- Closes the front end of a sweeping robot's dust drawer. Dirt thrown back by a roller brush flies in over its top edge.
- Datum: the floor the robot stands on.
- Drawer body: a channel of 1 mm 430 stainless, 154 mm wide outside, its underside at 18 mm, outer bend radius 2 mm. Inside it is 152 mm wide and 189 mm long.
- The hood's roof above the opening is at 117 mm; leave at least 20 mm for the dirt to pass.
- The drawer should hold 1.8 litres below this edge, and no fine dust may leak at the joint.
- It is emptied by hand, and sometimes rinsed.
- Quantity: 20 a year.

The top edge is the real choice: higher holds more, lower lets more in. At 90 mm above the floor the drawer is 71 mm deep inside, so it holds 152 × 71 × 189 = 2.0 litres, and 27 mm stays open under the hood.

The plate is 154 × 72 mm and covers the channel's end, so a weld can run along both sides and the bottom and seal them. I use the channel's own 1 mm 430 stainless: it welds to it without a change of metal and stands rinsing without paint.

It is a flat laser-cut blank with no folds. The corners are rounded 1.5 mm, close to the channel's bend, and the edges are broken 0.3 mm on both faces because hands reach in over them.

CAD program (OpenSCAD, mm):

```openscad
// Drawer front. x runs across, y up. The dirt flies in over it.

$fn = 96;

EDGE_BREAK = 0.3;  // on both sides of the cut edges that a hand meets
DRAWER_HALF = 77;
DRAWER_Z = 18;
DRAWER_SILL = 90;
DRAWER_T = 1;
ROUND_BY = 1.5;

// A rounded corner of the panel, chamfered on both sides.
module corner() {
    cylinder(r = ROUND_BY - EDGE_BREAK, h = DRAWER_T);
    translate([0, 0, EDGE_BREAK])
        cylinder(r = ROUND_BY, h = DRAWER_T - 2 * EDGE_BREAK);
}

module front() {
    x = DRAWER_HALF - ROUND_BY;
    hull()
        for (px = [-x, x], py = [DRAWER_Z + ROUND_BY, DRAWER_SILL - ROUND_BY])
            translate([px, py, 0])
                corner();
}

front();
```
